- Foot of a holder that keeps a teach pendant on top of a cabinet.
- Datum: the middle of four M5 threads in the flat roof, at x = ±20, y = ±72 mm. The roof bends down into a slope at x = -85.
- It carries two upright 2 mm stainless gussets at y = ±60, with feet from x = -75 to x = 14. They hold the tray with the pendant, 0.8 kg.
- Someone pressing the screen pushes with up to 100 N. Depending on where they press, the line of that push crosses the roof's level between x = -113 and x = 65, at 40° from the vertical.
- The holder must come off without touching the roof's seams.
- Wiped down; hands pass along it.
- 400 a year.

A push at the screen's lower or upper edge passes 33 mm outside the plate and tilts it by 76 N × 33 mm = 2.5 N m. That is less than 25 N on each far screw, so a thin plate is enough. I use 2 mm 304, the same as the gussets that are welded to it. It is laser cut and then tumbled, because hands touch its edges.

The plate runs from x = -80 to 32 and is 164 mm wide, with 8 mm corners. That puts the whole foot of each gusset on metal and stops 5 mm short of the roof's bend, so the plate lies flat. The four holes are 5.5 mm. They lie outside the gussets, which leaves about 6 mm between a button head and the upright sheet. Taking out four screws frees the holder with its tray.

The model, in build123d:

```python
"""Holder plate. The brief's datum, the middle of the four screws, lies at x = -410, y = 0 here; z = 0 is the underside, on the roof."""

from build123d import *

CLEAR = {2.5: 2.9, 3: 3.4, 4: 4.5, 5: 5.5, 6: 6.6, 8: 9, 10: 11, 12: 13.5, 16: 17.5}  # ISO 273
SHEET = 2
HOLDER_X, HOLDER_W, HOLDER_SCREWS = (-490, -378), 164, (-410, 0, 40, 144)  # screws: middle and pitches


def grid(x, y, dx, dy):
    return [(x + i * dx / 2, y + j * dy / 2) for i in (-1, 1) for j in (-1, 1)]


def make_plate(x0, x1, y0, y1, thickness, corner, holes):
    """A flat plate with round holes: (places, diameter)."""
    with BuildPart() as part:
        with BuildSketch():
            with Locations(((x0 + x1) / 2, (y0 + y1) / 2)):
                RectangleRounded(x1 - x0, y1 - y0, corner)
            for places, d in holes:
                with Locations(*places):
                    Circle(d / 2, mode=Mode.SUBTRACT)
        extrude(amount=thickness)
    return part.part


result = make_plate(*HOLDER_X, -HOLDER_W / 2, HOLDER_W / 2, SHEET, 8, [(grid(*HOLDER_SCREWS), CLEAR[5])])
```
